Elbow and wrist of a rover's arm have the same worm gearbox, with a cover on both sides. That makes four covers for the one rover. Each holds a bearing of the output shaft and lies between the gearbox and a plate of the arm.

From the gearbox's middle plane and output axis:
- Housing: its face is at 17 mm and measures 72 × 84 mm, from 32 mm below the axis to 52 above. It has a 57 mm pocket, and M4 threads at (±30, ±13).
- Dowels: 4 mm, at ±32 mm along the gearbox. They run from the housing into the arm's plate.
- Bearing: 15 × 32 × 9 mm, starting at 13.5 mm against the wheel's hub.
- Arm plate: flat on the cover, at 25 mm.
- Shaft hub: its 20 mm nose comes in from outside and meets the bearing's inner ring.

The peak torque is 90 N·m, on a wheel of 25 mm pitch radius.

At 90 N·m the wheel's teeth carry 90 / 0.025 = 3.6 kN along the worm. Their 20° flanks add 3.6 × tan 20° = 1.3 kN away from it, so the gear pushes its shaft aside with √(3.6² + 1.3²) = 3.8 kN, half of it on each cover. The bearing must therefore sit true to the housing. I mill the cover from 6061-T6 and cut its spigot and bearing seat in one set-up.

The spigot is 56.95 mm across and enters the pocket by 3.5 mm. The seat starts at the spigot's end and is 9 mm deep, so most of the bearing lies within the plate's thickness. A lip with a 27 mm bore stops the outer ring and leaves 3.5 mm round the hub's nose.

The plate is 8 mm thick and has the housing's outline, so it covers the housing's whole face. Long screws pass through four 4.5 mm holes and clamp arm, cover and housing together.

The dowel holes are reamed with arm and housing in place, then opened to 4.02 mm, so the cover slips over its dowels.

CAD program (build123d, mm):

```python
"""Gearbox cover. Its spigot centres it in the housing and holds a 6002 bearing."""

from collections import namedtuple
from math import cos, radians, sin
from build123d import *

CLEAR = {3: 3.4, 4: 4.5, 5: 5.5, 6: 6.6}
TIGHT, SLIP = 0.02, 0.05  # off the pressed bearing's seat, and added to the dowel holes; the spigot's play in the pocket
LEAD_IN = 0.5
WormSet = namedtuple("WormSet", "module worm_d teeth centres face outside thread end")
JOINT_SET = WormSet(2, 20, 25, 35, 16, 56, 13, 36)  # elbow and wrist: 2.4 kN at 60 N m
BOX_HALF, BOX_FOOT, BOX_POCKET, COVER_FACE, WHEEL_HUB = 17, 32, 57, 25, 13.5
COVER_SCREWS = (30, 13)
COVER_DOWEL = 32
SHAFT_BEARING, COVER_BORE = 32, 27  # 6002
SHAFT_SHOULDER = WHEEL_HUB + 9


def polar(radius, angle):
    return radius * cos(radians(angle)), radius * sin(radians(angle))


def bolt_circle(count, diameter, start=0):
    return [polar(diameter / 2, start + 360 * k / count) for k in range(count)]


def corners(x, y):
    return [(x, y), (-x, y), (-x, -y), (x, -y)]


def on_top(points, z):
    return [Pos(x, y, z) for x, y in points]


def chamfered(points):
    """The outline of a turned piece from (diameter, z); a third number is a chamfer at that corner."""
    spots, outline = [Vector(p[0] / 2, p[1]) for p in points], []
    for k, (point, spot) in enumerate(zip(points, spots)):
        neighbours = (spots[k - 1], spots[(k + 1) % len(spots)])
        outline += [spot + (n - spot).normalized() * point[2] for n in neighbours] if len(point) > 2 else [spot]
    return [(2 * spot.X, spot.Y) for spot in outline]


def half_section(*points):
    return Plane.XZ * Face(Wire.make_polygon([(d / 2, z) for d, z in chamfered(points)]))


def rounded(*points):
    """A polygon from (x, y); a third number is the radius at that corner."""
    face = Face(Wire.make_polygon([p[:2] for p in points]))
    for x, y, radius in (p for p in points if len(p) > 2):
        face = face.fillet_2d(radius, [face.vertices().sort_by_distance((x, y, 0))[0]])
    return face if face.normal_at().Z > 0 else -face


def rod(diameter, start, end, mode=Mode.ADD):
    """A cylinder along Z, at the current locations."""
    add(Solid.make_cylinder(diameter / 2, end - start, Plane.XY.offset(start)), mode=mode)


def holes(places, diameter, depth):
    with Locations(*places):
        rod(diameter, -depth, 0, Mode.SUBTRACT)


COVER_DOWELS = bolt_circle(2, 2 * COVER_DOWEL)


def box_outline(gears, foot):
    top = gears.centres + BOX_HALF
    return rounded((-gears.end, -foot), (gears.end, -foot), (gears.end, top), (-gears.end, top))


def bearing_seat(outside, start, bore, face):
    seat = outside - TIGHT
    revolve(half_section((0, start), (seat + 2 * LEAD_IN, start), (seat, start + LEAD_IN), (seat, SHAFT_SHOULDER), (bore, SHAFT_SHOULDER), (bore, face), (0, face)),
            Axis.Z, mode=Mode.SUBTRACT)


with BuildPart() as cover:
    extrude(Pos(0, 0, BOX_HALF) * box_outline(JOINT_SET, BOX_FOOT), amount=COVER_FACE - BOX_HALF)
    revolve(half_section((0, WHEEL_HUB), (BOX_POCKET - SLIP, WHEEL_HUB, LEAD_IN), (BOX_POCKET - SLIP, BOX_HALF), (0, BOX_HALF)), Axis.Z)
    bearing_seat(SHAFT_BEARING, WHEEL_HUB, COVER_BORE, COVER_FACE)
    holes(on_top(corners(*COVER_SCREWS), COVER_FACE), CLEAR[4], COVER_FACE - BOX_HALF)
    holes(on_top(COVER_DOWELS, COVER_FACE), 4 + TIGHT, COVER_FACE - BOX_HALF)

result = cover.part
```
